One soft piece should form all 31 keys of a robot's hand-held panel and keep flux and dust off the switches. Sizes in mm; x and y from the panel's centre, heights from the key board's top.

The board is 64 x 108, centred at y -27. Under the middle of each key is a switch 2.5 high. The panel's shell lies 4 above the board and is 3 thick; its holes are 0.3 larger than the keys all round. Key tops stand at 9.

Keys of 12.5 x 10:
- x ±7.7 and ±23.1 at y -36, -48, -60, -72
- x ±23.1 at y 18.5
- x 23.1 at y -23.8, -10, 3.8

One key of 19 x 10 is at (0, 18.5). Nine stand round (-7.7, -10), 15.4 apart across and 13.8 up: the middle one 14 x 14, the rest 9 x 8.

No key may press its switch at rest, and none may move its neighbour's. 300 a year.

Each key has to work only its own switch while the whole stays one sealed sheet. Silicone allows that: it's flexible, springs back and isn't harmed by flux. The mat is pressed in a two-plate mould that parts at its underside.

It covers the board, 64 x 108 mm, and is 4 mm high, so it fills the gap to the shell. Only a rim 1 mm wide stands on the board. Inside the rim the mat is a web 0.8 mm thick, lying against the shell. At least 2 mm of this web lies between neighbouring keys. A key that sinks draws the next down onto its switch, but doesn't press it: over a switch's stroke of about 0.2 mm the strip between them, 12.5 mm wide, passes on some 0.4 N (silicone of 3 MPa), and a tactile switch takes over 1 N.

The keys rise 5 mm from the web, through the shell's 3 mm, to 9 mm above the board. Under each, a plunger 3.5 mm across ends at 2.6 mm, which is 0.1 mm above the switch, so hardly any travel is lost. When the panel lies face up, the web, held only at its rim, sags through that gap, and keys and web, about 27 g, rest on the 31 switches: 0.01 N on each, far too little to press one.

The model, in FreeCAD:

```python
"""Keymat. Thirty-one keys hang in a thin web, whose rim alone stands on the board; under each key a plunger ends 0.1 above its switch."""

import FreeCAD as App
import Part
from FreeCAD import Vector

FRONT_H = 12
SHELL = 3
KEY_SIZE, KEY_COLUMNS, KEY_ROWS, KEY_TOP = (12.5, 10), (-23.1, -7.7, 7.7, 23.1), (-36, -48, -60, -72), 14
JOG_AT, JOG_PITCH, FUNCTION_Y = (-7.7, -10), (15.4, 13.8), 18.5
KEYS = [  # x, y, width, height
    *[(x, y, *KEY_SIZE) for y in KEY_ROWS for x in KEY_COLUMNS],
    *[(x, FUNCTION_Y, width, KEY_SIZE[1]) for x, width in ((KEY_COLUMNS[0], KEY_SIZE[0]), (0, 19), (KEY_COLUMNS[3], KEY_SIZE[0]))],
    *[(KEY_COLUMNS[3], JOG_AT[1] + j * JOG_PITCH[1], *KEY_SIZE) for j in (-1, 0, 1)],
    *[(JOG_AT[0] + i * JOG_PITCH[0], JOG_AT[1] + j * JOG_PITCH[1], *((9, 8) if i or j else (14, 14))) for i in (-1, 0, 1) for j in (-1, 0, 1)],
]
KEYPAD, KEYPAD_Y = (64, 108), -27
MAT_T, MAT_WEB, MAT_RIM, PLUNGER_D, PLUNGER_Z = 4, 0.8, 1, 3.5, 2.6  # the switches, PTS810, are 2.5 high
KEYPAD_Z = FRONT_H - SHELL - MAT_T


def rounded_box(x, y, z, width, height, depth, radius):
    """A box centred on x and y that stands on z, with its upright edges rounded."""
    box = Part.makeBox(width, height, depth, Vector(x - width / 2, y - height / 2, z))
    return box.makeFillet(radius, [e for e in box.Edges if e.BoundBox.ZLength > depth / 2])


mat = rounded_box(0, KEYPAD_Y, 0, *KEYPAD, MAT_T, 2)
pocket = rounded_box(0, KEYPAD_Y, 0, *[size - 2 * MAT_RIM for size in KEYPAD], MAT_T - MAT_WEB, 2 - MAT_RIM)
mat = mat.cut(pocket)

keys = [rounded_box(x, y, MAT_T, width, height, KEY_TOP - KEYPAD_Z - MAT_T, 2) for x, y, width, height in KEYS]
mat = mat.multiFuse(keys).removeSplitter()

plungers = [Part.makeCylinder(PLUNGER_D / 2, MAT_T - PLUNGER_Z, Vector(x, y, PLUNGER_Z)) for x, y, *_ in KEYS]
mat = mat.multiFuse(plungers).removeSplitter()

result = mat
Part.show(result)
```
